A grapple's body has four forks, each carrying one swinging tine and its cylinder. This is the fork's plate on the side of the pins' heads. Datum: the hinge axis; "out" is away from the grab's centre, which lies 136 mm in.
1. Two 22 mm pins: the hinge at the datum (up to 16 kN on this plate), and the cylinder's pin 41 mm out and 58 mm up (12.6 kN).
2. The roof plate's underside lies 174 mm up. Its slot, 26.4 × 8.4 mm and 8 mm deep, is centred 30 mm in.
3. The floor plate's underside lies 30 mm down.
4. The inner end closes a square corner, 66 mm in, with the next fork's plate, which butts on this one's outer face.
5. A stop block for the open tine is welded to the inner face. Its outermost corner is 101 mm out and 128 mm up.
6. The open tine's wings spread under this plate from about 38 mm out, with their upper face 12 mm below the hinge.

400 a year, painted over.

Everything here lies in one plane, so the cheek is a flat laser cutting of S355.

At 8 mm thick, less the hole's chamfer, the hinge pin presses with 16,000 / (22 × 7.5) = 97 MPa, which is low for this steel. The hinge hole keeps 19 mm of plate below it.

The outline follows its neighbours. The top edge meets the roof, with a tab 26 mm long and 6 mm high in the slot. The bottom edge is level with the floor plate's underside. The outer edge, 104 mm out, passes the stop block's corner by about 2.5 mm. The lower outer corner is cut off at 45 degrees over 90 mm; left square, it would stand in the way of the open tine's wings.

Both pin holes are cut small and reamed to 22 mm once the body is welded, in line with the opposite plate, because welding moves them. A 0.5 mm chamfer on the outer face leads the pins in.

The model, in build123d:

```python
"""Head cheek."""

from build123d import *

HINGE = (136, 258)
BASE_PIN = (177, 316)
EDGE = 0.5
TOP_Z = 432
CHEEK_T, CHEEK_IN = 8, 70
CHEEK_REACH, CHEEK_CUT, BOTTOM_Z = 240, 90, 228
TAB_AT, TAB_LENGTH, TAB_HEIGHT = 106, 26, 6
PIN_D = 22


def from_hinge(*points):
    return [(r - HINGE[0], z - HINGE[1]) for r, z in points]


inner_edge = CHEEK_IN

outline = from_hinge((inner_edge, BOTTOM_Z), (CHEEK_REACH - CHEEK_CUT, BOTTOM_Z), (CHEEK_REACH, BOTTOM_Z + CHEEK_CUT), (CHEEK_REACH, TOP_Z), (inner_edge, TOP_Z))
with BuildPart() as plate:
    with BuildSketch():
        Polygon(*outline, align=None)
        with Locations(*from_hinge((TAB_AT, TOP_Z))):
            Rectangle(TAB_LENGTH, 2 * TAB_HEIGHT)
    extrude(amount=CHEEK_T)
    with Locations(*[Pos(*at) * Rot(180, 0, 0) for at in from_hinge(HINGE, BASE_PIN)]):
        CounterSinkHole(PIN_D / 2, PIN_D / 2 + EDGE, counter_sink_angle=90)

result = plate.part
```
